For a vacuum cutting bed we build sandwich panels, and this is their lower face. Panels repeat every 730 along the bed and reach from its centre line to 884 out. The skin is bonded under a 23 mm honeycomb core, whose top skin is 4 thick. Four M6 inserts are potted in the core, 260 to each side of the panel's middle and 300 and 750 from the centre line; their places scatter by a few tenths. Screws come up into them through support tubes that lie under those two lines. A suction nozzle, 43 across, enters at the panel's middle, 858 out, and a foam ring of 43 x 52 seals against the skin. The panel bears 500 N between the tubes. 960 a year.

In a sandwich the lower skin only has to pull. With 500 N midway between tubes 520 apart, the moment is 65 N m, and the skins' mid-planes are 26.5 apart, so the pull is about 2,450 N. Spread over just 100 mm of a 3 mm skin, that is 8 MPa. Sheet of 5052 aluminium is ample, light and bonds well.

It is a flat laser blank, 729.5 x 883.75, which leaves 0.5 between neighbouring panels. The screw holes are 7 and not the usual 6.6, since the potted inserts wander; each screw then has 0.5 all round. The port is 44, so the nozzle enters with 0.5 to spare at each side, and most of the foam ring's width still meets flat metal. Nothing is folded or tapped, because the threads are in the core.

CAD program (build123d, mm):

```python
"""Deck under skin."""

from build123d import *

PZ = Vector(0, 0, 1)
SIDES = (-1, 1)
ZONE_L, ZONE_W = 730, 884
SKIN_UNDER = 3
SKIN_HOLE = 7  # ISO 273 coarse for M6: room for the scatter of the core's potted inserts
BEARER_DX = 260
BEARER_SCREWS = (300, 750)
GATE_Y = 858
GATE_PORT = 44
CUT = Mode.SUBTRACT
ON_END = (Align.CENTER, Align.CENTER, Align.MIN)


def both(half):
    return (-half, half)


def aim(point, way=PZ, x_way=None):
    """The place at a point whose z axis runs along way."""
    return Plane(origin=point, z_dir=way, x_dir=x_way).location


def block(x, y, z, mode=Mode.ADD):
    with Locations((min(x), min(y), min(z))):
        Box(abs(x[1] - x[0]), abs(y[1] - y[0]), abs(z[1] - z[0]), align=Align.MIN, mode=mode)


def rounds(d, points, way, length, mode=Mode.ADD):
    with Locations(*[aim(p, way) for p in points]):
        Cylinder(d / 2, length, align=ON_END, mode=mode)


def holes(d, points, way, depth):
    rounds(d, points, way, depth, CUT)


DECK_INSERTS = [(s * BEARER_DX, y) for s in SIDES for y in BEARER_SCREWS]
ZONE = (both(ZONE_L / 2 - 0.25), (0.25, ZONE_W))

with BuildPart() as skin:
    block(*ZONE, (0, SKIN_UNDER))
    holes(SKIN_HOLE, [(x, y, 0) for x, y in DECK_INSERTS], PZ, SKIN_UNDER)
    holes(GATE_PORT, [(0, GATE_Y, 0)], PZ, SKIN_UNDER)

result = skin.part
```
